Five alike walls, and a sixth with extra openings, close the six-sided tapered hood of a solar buoy; 100 of the plain ones are needed a year. Each stands on a level polyethylene floor whose hexagon has corners 522 mm from the axis, and ends 587 mm higher under a level roof, where the corners are at 405 mm. Outside it carries a solar panel of 398 x 590 mm. From the middle of the wall's outer face, the panel's four blind fixing bosses, 13.9 mm in body, sit at x = ±187.5 and y = -278 and 277, and its lead passes a grommet for a 10 mm hole at y = 259. The wall must keep out the sea, up to 10 kPa for a short time, resist sun, show yellow, and be light, because it sits high on the buoy.

The floor is polyethylene and the joints must be watertight, so the wall is welded HDPE, in yellow sheet of a UV-stabilised marine grade, as plain HDPE turns brittle in the sun. A flat trapezoid needs only saw cuts and a drilling template, and no mould.

It leans 9.8 degrees and is 596 mm long on the slope, 522 mm wide below and 405 above. The panel just fits, with 3.8 mm to spare on each side at its top edge. Top and bottom edges are cut level to meet roof and floor. The long edges are bevelled 29.5 degrees from square, so that neighbours meet in a true mitre and can be welded inside and out.

At 4 mm a wall weighs 1.05 kg; each further millimetre would add 0.26 kg high up. The price is flexibility: 10 kPa may dish the bare sheet by some 30 mm, an estimate to be tested. The four 14 mm holes take the blind bosses, so no panel screw opens a path for water.

The part in CadQuery (millimetres):

```python
"""Hood side."""

import math
import cadquery as cq

KEEL_H = 200
KEEL_Z = 162  # the mooring gear hangs under the keel's foot
HULL_H = 315
HULL_Z = KEEL_Z + KEEL_H
HOOD_Z = HULL_Z + HULL_H
HOOD_H, BASE_R, ROOF_R = 600, 522, 405
WALL_T, ROOF_T = 4, 3  # thin sheet keeps the weight low; the bonded panels and the roof's ribs stiffen it
HOOD_FLOOR_T = 10
ROOF_TOP = HOOD_Z + HOOD_H
ROOF_Z = ROOF_TOP - ROOF_T
SIDE_Z = HOOD_Z + HOOD_FLOOR_T
SIDE_RISE, SIDE_RUN = ROOF_Z - SIDE_Z, (BASE_R - ROOF_R) * math.cos(math.pi / 6)
SIDE_L, LEAN = math.hypot(SIDE_RISE, SIDE_RUN), math.atan2(SIDE_RUN, SIDE_RISE)
SIDE_HALF = (BASE_R + ROOF_R) / 4
SIDE_MITRE = math.tan(math.pi / 6) * math.sin(LEAN)  # slopes of the two saw cuts
SIDE_BEVEL = math.tan(math.pi / 6) * math.cos(LEAN)
SIDE_SECTION = [(-SIDE_L / 2, 0), (-SIDE_L / 2 + WALL_T * math.tan(LEAN), -WALL_T), (SIDE_L / 2 + WALL_T * math.tan(LEAN), -WALL_T), (SIDE_L / 2, 0)]
PANEL_HOLES = [(x, y) for x in (-187.5, 187.5) for y in (-278, 277)]
BOSS_HOLE = 14
BOX_Y = 259
GROMMET_HOLE = 10

side = cq.Workplane("YZ").polyline(SIDE_SECTION).close().extrude(BASE_R, both=True)
for end in (-1, 1):
    saw_cut = cq.Plane(origin=(end * SIDE_HALF, 0, 0), normal=(end, SIDE_MITRE, -SIDE_BEVEL))
    side = side.cut(cq.Workplane(saw_cut).rect(2 * SIDE_L, 2 * SIDE_L).extrude(BASE_R))

side = (
    side.copyWorkplane(cq.Workplane("XY"))
    .pushPoints(PANEL_HOLES)
    .hole(BOSS_HOLE)
    .pushPoints([(0, BOX_Y)])
    .hole(GROMMET_HOLE)
)

result = side
```
